Once per turn a screw head on a vertical spindle passes a switch, which tells the robot where its head points. This part holds the switch.

Datum: the spindle's axis and the top of the plate below.

- Switch: M12 x 1, threaded over 62 mm, with two 6 mm nuts. It points at the axis, 73 mm above the plate, and senses up to 4 mm.
- The screw head's face passes 46 mm from the axis. The gap must be adjustable.
- The plate has two M5 threads, 28 mm apart, 123 mm from the axis on the switch's side.
- A round bearing flange, 10 mm high, fills the plate out to 82 mm from the axis.
- Damp space, with drips: the shaft is wet, the skirt round the switch has vents, and the plate has drains. Slight vibration, hardly any load.

Yearly need: ten.

Two faces are needed, one on the plate and one square to the switch, so a single fold does it: 3 mm S235, laser-cut, bent to an L and powder coated.

The upright stands 90 mm from the axis, 8 mm clear of the bearing flange. The foot therefore points outward; inward it would sit on that flange. The switch's nose is 48 mm from the axis in use, so the upright holds it 42 mm behind its nose, well within the 62 mm of thread, and the two nuts move it either way to set the 2 mm gap.

The bracket is 50 mm wide, which leaves 11 mm of metal beside each screw's centre. The foot's holes are 5.5 mm for M5, and a key reaches the screws from above, past both sides of the switch's cable. The switch's hole is 12.5 mm, and the upright ends 18 mm above its centre, enough to back the nuts.

CAD program (CadQuery, mm):

```python
"""Home bracket."""

import cadquery as cq

CLEAR = {3: 3.4, 4: 4.5, 5: 5.5, 6: 6.6, 8: 9, 10: 11, 12: 13, 16: 17, 20: 21}
BODY_H = 650
BASE_T = 8
PILLAR_L = 305
BASE_Z = -BODY_H - BASE_T
BOTTOM_Z = BASE_Z - PILLAR_L
HOME_Z = -890
HOME_FOOT = 135
HOME_WALL = 90
HOME_T = 3
HOME_SCREWS = 14


def make_home_bracket():
    top = HOME_Z - BOTTOM_Z + 18
    bend = 2 * HOME_T
    return (
        cq.Workplane("YZ")
        .moveTo(-HOME_FOOT, 0)
        .lineTo(-HOME_WALL - bend, 0)
        .tangentArcPoint((-HOME_WALL, bend), relative=False)
        .lineTo(-HOME_WALL, top)
        .lineTo(-HOME_WALL - HOME_T, top)
        .lineTo(-HOME_WALL - HOME_T, bend)
        .tangentArcPoint((-HOME_WALL - bend, HOME_T), relative=False)
        .lineTo(-HOME_FOOT, HOME_T)
        .close()
        .extrude(HOME_SCREWS + 11, both=True)
        .copyWorkplane(cq.Workplane("XY"))
        .pushPoints([(x, 12 - HOME_FOOT) for x in (-HOME_SCREWS, HOME_SCREWS)])
        .circle(CLEAR[5] / 2)
        .extrude(HOME_T, combine="cut")
        .copyWorkplane(cq.Workplane("XZ", origin=(0, -HOME_WALL, 0)))
        .moveTo(0, HOME_Z - BOTTOM_Z)
        .circle(12.5 / 2)
        .extrude(HOME_T, combine="cut")
    )


result = make_home_bracket()
```
